- The plug ends a side rail on a folding outrigger boat and is the pivot on which a strut turns.
- Datum: the floor of the bracket's pocket, measured toward the rail.
- The bracket has a pilot bore, 14.05 mm across and 2 mm deep, below the floor. An M8 × 30 countersunk screw enters through it from 7 mm behind the floor.
- The strut's two bushes have 14.12 mm bores and fill 0 to 24 mm. A 1 mm shim follows, then a disc spring of 34 mm diameter that must sit 1.95 mm high and pushes with 2.2 kN.
- The rail is an aluminium tube, 40 mm outside and 37 mm inside.
- A 68 N·m strut load on a stop 40 mm from the pivot puts 1.7 kN across the pivot, about 12 mm from the floor.
- Fresh water; slow turning by hand. 240 a year.

Pivot, spring seat and tube end must share one axis, so I turn them as one piece from 6061 bar.

The journal is 13.97 mm across, for 0.15 mm of play in the bushes. It is 28.95 mm long: 2 mm sits in the pilot and 26.95 mm sets the spring's height. Because its end bottoms in the pilot, the M8 screw clamps metal to metal and does not change the spring's force.

The M8 thread leaves a 3 mm wall. Treated as a cantilever, 1.7 kN × 12 mm / 239 mm³ gives 85 MPa, well below the alloy's yield of about 240 MPa.

A 3 mm flange, 40 mm across, covers the tube's end and backs the spring. Behind it a 36.75 mm spigot, 22 mm long, leaves a thin gap for adhesive. The spigot is bored to 32 mm to save weight.

The model, in OpenSCAD:

```openscad
// Rail plug. The strut turns on its journal, whose end is piloted in the bracket.
//
// z runs toward the rail from the flange's spring face, which lies 26.95 mm from the pocket's floor. pocket_floor, strut_inset, fold_washer_at and plug_at are measured from the middle of the bracket's thickness.

$fn = 96;
eps = 0.01;

bracket_t = 26;
pocket_depth = 19;
knuckle_t = 21;
bush_flange_t = 1.5;
fold_washer_t = 1;
fold_spring_set = 1.95;
pocket_floor = bracket_t / 2 - pocket_depth;
strut_inset = pocket_floor + bush_flange_t + knuckle_t / 2;
journal_d = 14;
pilot_depth = 2;
plug_flange_t = 3;
plug_l = 22;
fold_washer_at = strut_inset + knuckle_t / 2 + bush_flange_t;
plug_at = fold_washer_at + fold_washer_t + fold_spring_set;
rail_d = 40;
rail_wall = 1.5;
plug_bore = 32;

journal_l = plug_at - pocket_floor + pilot_depth;

spigot = rail_d - 2 * rail_wall - 0.25;
journal_r = (journal_d - 0.03) / 2;
top = plug_flange_t + plug_l;
hole_r = 4;
rim_chamfer = 0.5;

module plug() {
    difference() {
        rotate_extrude()
            polygon([
                [0, -journal_l],
                [journal_r - rim_chamfer, -journal_l],
                [journal_r, -journal_l + rim_chamfer],
                [journal_r, 0],
                [rail_d / 2 - rim_chamfer, 0],
                [rail_d / 2, rim_chamfer],
                [rail_d / 2, plug_flange_t],
                [spigot / 2, plug_flange_t],
                [spigot / 2, top - rim_chamfer],
                [spigot / 2 - rim_chamfer, top],
                [0, top]
            ]);
        translate([0, 0, plug_flange_t + 3])
            cylinder(d = plug_bore, h = plug_l - 3 + eps);
        translate([0, 0, -journal_l - eps])
            cylinder(r = hole_r, h = journal_l + top + 2 * eps);
    }
}

plug();
```
